Needed: 200,000 a year of the part that joins a castor to the open lower end of a rack's tubular leg.

Heights are from the face that the castor is tightened against, upward:
- Leg: steel tube, 18 mm outside, 16.4 mm bore, cut square.
- The leg has a 4 mm drain hole in its wall, with its lower edge 2 mm above the tube's end. Liquid inside the leg must be able to reach it.
- Castor stud: M8 x 1.25, reaching 14.5 mm. Its thread starts at 1.5 mm, above a plain neck. At least 10 mm of thread must engage.
- Load: 184 N upward from the castor, and 3.7 Nm of tilt because the wheels stand off the stud's axis.
- The buyer tightens the castor with a spanner, so the part must neither turn nor rock in the leg.

This is a flanged nut, cold headed from C10C. That low-carbon steel forms well and can be welded to the leg.

The 18 mm flange, 1.5 mm thick, matches the tube's outside. The tube stands on it, so the load goes straight into the wall. A weld round its edge stops the socket from turning and rocking.

A 16 mm pilot centres it in the 16.4 mm bore. It reaches only 2.5 mm into the tube, and 1 mm of that is chamfer, so the drain stays open. Above it the barrel narrows to 12 mm, which leaves a 2.2 mm ring of space for liquid to run round to the hole.

The socket is 13 mm high in all. The lowest 2.5 mm is opened to 8.6 mm to clear the start of the stud's thread, and 10.5 mm of M8 thread is left above. The thread is tapped after welding.

The model, in OpenSCAD:

```openscad
// Leg socket. A flanged steel nut, welded into the leg's end and then tapped M8.

$fn = 96;

FRAME_D = 18;
STUD_D = 8;
SOCKET_FLANGE_H = 1.5;
SOCKET_D = 12;
SOCKET_LENGTH = 13;
// slips into the leg's bore; so short that the weld fuses its land and leaves no crevice
PILOT_D = 16;
PILOT_H = 4;
PILOT_CHAMFER = 1;
// clears the run-out of the stud's thread
MOUTH_D = 8.6;
MOUTH_DEPTH = 2.5;

eps = 0.01;

module socket() {
    difference() {
        rotate_extrude()
            polygon([
                [0, 0],
                [FRAME_D / 2, 0],
                [FRAME_D / 2, SOCKET_FLANGE_H],
                [PILOT_D / 2, SOCKET_FLANGE_H],
                [PILOT_D / 2, PILOT_H - PILOT_CHAMFER],
                [PILOT_D / 2 - PILOT_CHAMFER, PILOT_H],
                [SOCKET_D / 2, PILOT_H],
                [SOCKET_D / 2, SOCKET_LENGTH],
                [0, SOCKET_LENGTH]
            ]);

        translate([0, 0, -eps])
            cylinder(d = STUD_D, h = SOCKET_LENGTH + 2 * eps);
        translate([0, 0, -eps])
            cylinder(d = MOUTH_D, h = MOUTH_DEPTH + eps);
    }
}

socket();
```
